It is the hinged half of a small robot joint: a cam moves it, and it carries the next link. Datum: middle of the hinge, z toward that link.

The hinge lies along y, between cheeks 6.1 mm apart. Two 1.994 mm bushes pass through the cheeks and reach 1.1 mm into the part, each held by an M1.2 screw. The joint swings 46° both ways, past bevels at 45° that lie 2.95 mm from the hinge. From x 2.05 on, a wall joins the cheeks; when the joint bends toward +x, the part's neck must pass through a slot in it, 3.2 mm wide.

The cam has two round-bottomed tracks, 1.5 mm wide, with a rib between them. At rest their centres lie 2.5 mm from the hinge, at −10° and +70° from straight back, counted toward −x. Up to 100 N acts there, and 0.16 N m on the hinge.

The next link's flat face is at z 4.8, its axis at x −3.5. It has an oblong pocket, 3.2 mm wide and 1.3 mm deep, with end centres at x −3.5 and −1.5, and an M1.6 screw on its axis. 80 a year.

The cam can only push, so two pegs straddle its rib, one for each direction. They are in one piece with the hinge barrel, because there is no room to fasten them. I mill the part from 16MnCr5, then case-harden and lap the pegs.

Each peg ends in a 1.48 mm ball on a waist of 1.19 mm, so that only the ball touches the rib. Below it the peg flares into the barrel. The worst section is 1.24 mm thick and 0.84 mm from the ball's centre, and 100 N bends it to 100 × 0.84 / 0.187 = 450 MPa.

The barrel is 2.8 mm thick, and its ends are ground to leave 0.01 mm between the cheeks. A tongue of 3 × 2.2 mm leads to a collar of 8.8 mm. The collar's underside is 3.2 mm from the hinge, 0.25 mm clear of the bevels at 45° and 0.14 mm at 46°. On it stands a key, 3.17 mm wide and 1.2 mm high, with the M1.6 thread through key and collar.

The model, in CadQuery:

```python
"""Follower. Its origin is the middle of the hinge."""

import math
import cadquery as cq

HINGE_X = 3.5
NECK = 5.2  # from the hinge to the next tube; the pitch is 45.5
SLIP = 0.03  # of what is only put together
LEAD_IN = 0.3
EDGE = 0.1
MINI_D = 1.2
PIVOT_D = 2
CHEEK_GAP = 6.1
KEY_W = 3.2
KEY_RUN = 2
KEY_H = 1.2
KEY_SCREW_D = 1.6
CAP_FLANGE = 0.4
COLLAR_D, COLLAR_X, COLLAR_T = 8.8, 1.7, 1.6
COLLAR_Z = NECK - CAP_FLANGE - COLLAR_T
TONGUE_W, TONGUE_IN, TONGUE_OUT, TONGUE_R = 3, 0.9, 1.3, 0.8
BARREL_D, BARREL_FLOAT = 2.8, 0.01  # its ends are ground to suit the cheeks; the whole joint has 0.4 degrees of play
BARREL_L = CHEEK_GAP - BARREL_FLOAT
BUSH_SEAT = 1.1
PEG_ANGLES, PEG_ARM = (-10, 70), 2.5  # from straight back toward the cam's axis
PEG_BALL, PEG_WAIST_R = 1.48, 0.8
PEG_THROAT, PEG_FLARE = 25, 30  # the ball reaches so many degrees past its equator, to the edge of the cam's rib; then the waist flares


def polar(radius, angle, z=0):
    return cq.Vector(radius * math.cos(math.radians(angle)), radius * math.sin(math.radians(angle)), z)


def key(x, z):
    """The oblong key with its lead-in, whose screw stands at x."""
    width = KEY_W - SLIP
    return (
        cq.Workplane("XY", origin=(x + KEY_RUN / 2, 0, z))
        .slot2D(KEY_RUN + width, width)
        .extrude(KEY_H)
        .faces(">Z")
        .edges()
        .chamfer(LEAD_IN)
    )


def peg_section():
    """Half of a peg, as radius and distance from the hinge: a ball on a waist that flares into the barrel."""
    ball, centre, slope = PEG_BALL / 2, cq.Vector(0, PEG_ARM), polar(1, PEG_FLARE)
    throat, waist = centre + polar(ball, -PEG_THROAT), centre + polar(ball + PEG_WAIST_R, -PEG_THROAT)
    flare = waist - slope * PEG_WAIST_R
    root = slope * flare.dot(slope)
    return (
        cq.Workplane("XZ")
        .moveTo(0, root.y)
        .lineTo(root.x, root.y)
        .lineTo(flare.x, flare.y)
        .threePointArc(waist - cq.Vector(PEG_WAIST_R, 0), throat)
        .threePointArc((ball, PEG_ARM), (0, PEG_ARM + ball))
        .close()
    )


def tongue_outline():
    """The neck between the follower's barrel and its collar, in x and z."""
    barrel = BARREL_D / 2
    reach = barrel + TONGUE_R
    # centres of the fillets between the barrel and the neck
    in_x, out_x = -TONGUE_IN - TONGUE_R, TONGUE_OUT + TONGUE_R
    in_z, out_z = math.sqrt(reach**2 - in_x**2), math.sqrt(reach**2 - out_x**2)
    touch = barrel / reach
    half_top = TONGUE_OUT + TONGUE_R + 0.1
    return (
        cq.Workplane("XZ")
        .moveTo(-half_top, COLLAR_Z)
        .lineTo(in_x, COLLAR_Z)
        .tangentArcPoint((-TONGUE_IN, COLLAR_Z - TONGUE_R), relative=False)
        .lineTo(-TONGUE_IN, in_z)
        .tangentArcPoint((in_x * touch, in_z * touch), relative=False)
        .threePointArc((0, -barrel), (out_x * touch, out_z * touch))
        .tangentArcPoint((TONGUE_OUT, out_z), relative=False)
        .lineTo(TONGUE_OUT, COLLAR_Z - TONGUE_R)
        .tangentArcPoint((out_x, COLLAR_Z), relative=False)
        .lineTo(half_top, COLLAR_Z)
        .lineTo(half_top, COLLAR_Z + COLLAR_T / 2)
        .lineTo(-half_top, COLLAR_Z + COLLAR_T / 2)
        .close()
    )


follower = (
    cq.Workplane("XZ")
    .circle(BARREL_D / 2)
    .extrude(BARREL_L / 2, both=True)
    .edges("%CIRCLE")
    .chamfer(EDGE)
)
follower = follower.union(tongue_outline().extrude(TONGUE_W / 2, both=True))

collar = cq.Workplane("XY", origin=(COLLAR_X - HINGE_X, 0, COLLAR_Z)).circle(COLLAR_D / 2).extrude(COLLAR_T)
follower = follower.union(collar).union(key(-HINGE_X, COLLAR_Z + COLLAR_T))

peg = peg_section().revolve(360, (0, 0, 0), (0, 1, 0))
for angle in PEG_ANGLES:
    follower = follower.union(peg.rotate((0, 0, 0), (0, 1, 0), 180 + angle))

key_screw = cq.Workplane("XY", origin=(-HINGE_X, 0, COLLAR_Z)).circle(KEY_SCREW_D / 2).extrude(COLLAR_T + KEY_H)
pivot = cq.Workplane("XZ").circle(MINI_D / 2).extrude(BARREL_L / 2, both=True)
bush_seat = cq.Workplane("XZ").workplane(offset=BARREL_L / 2 - BUSH_SEAT).circle(PIVOT_D / 2).extrude(BUSH_SEAT)
follower = follower.cut(key_screw).cut(pivot).cut(bush_seat).cut(bush_seat.mirror("XZ"))

result = follower
```
